- A chiller is filled, drained and read through a soft upright tube on its front. This cover protects the tube, shows the level and comes off by hand without tools.
- Datum: tube's centre line on the front panel's face; x to the right, heights above the bench, mm.
- Tube: 13 across, axis 12 in front of the panel, open end at height 600.
- A hose clamp's screw at height 324 reaches 24 in front of the panel and to x 14.2.
- Four pins on the panel carry the cover: x ±27, heights 275 and 580. Each has a 3 mm neck, 2 long, and a 7 mm head.
- Level marks on the panel: heights 422 to 443, out to x 8.5.
- Free room: x -45 to 43, up to height 620.
- It bears its own weight and knocks. Water and glycol get spilled over it.
- 1,500 a year.

People take this cover off at every fill, so it hangs on keyholes instead of screws. Eyes of 8.4 mm pass the 7 mm pin heads and 4.4 mm slots drop over the necks. Lifting it 8 mm frees it.

It is 1.2 mm DC01, laser-cut, bent and powder-coated. Three facets wrap the tube, and lips folded back behind them carry the keyholes. The cover hangs 0.3 mm off the panel, so its depth of 27.5 mm leaves 2.6 mm in front of the clamp's screw. The slanted facet is nearer: it clears the corner of the screw's head by only 0.8 mm, and the slots' sideways play can take 0.5 mm of that. A knock that pushes the cover back against the panel takes 0.2 mm more. That leaves under 0.1 mm, which the coat and the bends can use up. So the clamp must be turned 10° on the tube, until its screw's head points that much to the right; 0.7 mm then remains with the cover pushed the same way.

The top flap covers the tube's open end and falls 10° toward the front, so spills run forward, away from the panel.

The window is 75 mm high, from height 381 to 456, which takes in all the marks. It spans the front and 13 mm of each slanted facet, so the level can be read from either side. It crosses two bend lines; webs left across it keep its edges from flaring in the brake and are milled off afterwards.

The part in build123d (millimetres):

```python
"""Tube cover. Stands on z = 0, with its two return flanges on y = 0.

z = 0 is height 227, y = 0 lies 0.3 in front of the panel, and x = 0 is the tube's centre line.
"""

from build123d import *

T = 1.2
TUBE_X = 70  # from the cabinet's middle; it cancels out in the keyholes
COVER_Z = 227
COVER_H = 386
COVER_DEPTH = 27.5
COVER_FACE, COVER_HEEL, COVER_LIP, COVER_SLOPE = 13, 42.5, 20, 10  # half widths; slope of the flap
WINDOW_Z, WINDOW_H, WINDOW_SIDE, WINDOW_R = 418.5, 75, 13, 8
PIN_X = 27
PIN_Z = (275, 580)
PIN_D = 3
KEY_SLOT = 4.4
KEYHOLE = 8.4
COVER_LIFT = 8
COVER_PINS = [(TUBE_X + s * PIN_X, z) for s in (-1, 1) for z in PIN_Z]
X = Vector(1, 0, 0)
Z = Vector(0, 0, 1)
CUT = Mode.SUBTRACT


def block(size, z0, z1, places=((0, 0),), mode=Mode.ADD, r=0):
    with BuildPart() as one:
        with BuildSketch(Plane.XY.offset(z0)):
            RectangleRounded(*size, r) if r else Rectangle(*size)
        extrude(amount=z1 - z0)
    with Locations(*places):
        add(one.part, mode=mode)


outside = [(COVER_HEEL, 0), (-COVER_HEEL, 0), (-COVER_FACE, -COVER_DEPTH), (COVER_FACE, -COVER_DEPTH)]
facet = Vector(COVER_HEEL - COVER_FACE, COVER_DEPTH).normalized()
hinge = Axis((0, 2 * T - COVER_DEPTH, COVER_H), X)
roof = Plane(Pos(hinge.position) * Rot(X=COVER_SLOPE))
neck, reach = COVER_FACE - 1.5, COVER_DEPTH - 2 * T
with BuildPart() as part:
    with BuildSketch() as section:
        Polygon(outside, align=None)
        fillet(section.vertices(), 2 * T)
        offset(amount=-T, mode=CUT)
        Rectangle(2 * COVER_LIP, 4 * T, mode=CUT)
    extrude(amount=COVER_H + 10)
    split(bisect_by=roof, keep=Keep.BOTTOM)
    block((2 * neck, T), COVER_H - 2, COVER_H, [(0, T / 2 - COVER_DEPTH)])
    with BuildSketch(Plane.XY.offset(COVER_H)), Locations((0, T / 2 - COVER_DEPTH)):
        Rectangle(2 * neck, T)
    revolve(axis=hinge.reverse(), revolution_arc=90 - COVER_SLOPE)
    with BuildSketch(roof.offset(T)):
        wing = [(neck, 0), (neck, 1), (COVER_FACE + 3, 1), (COVER_HEEL - 3.5, reach - 3), (COVER_HEEL - 3.5, reach)]
        Polygon(wing + [(-x, y) for x, y in wing[::-1]], align=None)
    extrude(amount=T)
    with BuildSketch(Plane((COVER_FACE, -COVER_DEPTH, WINDOW_Z - COVER_Z), facet, facet.cross(Z))):
        RectangleRounded(2 * WINDOW_SIDE, WINDOW_H, WINDOW_R)
    mirror(extrude(amount=2 * T, both=True, mode=CUT), Plane.YZ, mode=CUT)
    with Locations((0, -COVER_DEPTH, WINDOW_Z - COVER_Z)):
        Box(2 * COVER_FACE, 4 * T, WINDOW_H, mode=CUT)
    with BuildSketch(Plane.XZ), Locations([(x - TUBE_X, z - COVER_Z - COVER_LIFT) for x, z in COVER_PINS]):
        Circle(KEYHOLE / 2)  # keyholes
        SlotCenterPoint((0, COVER_LIFT / 2), (0, COVER_LIFT - (KEY_SLOT - PIN_D) / 2), KEY_SLOT)
    extrude(amount=T, mode=CUT)

result = part.part
```
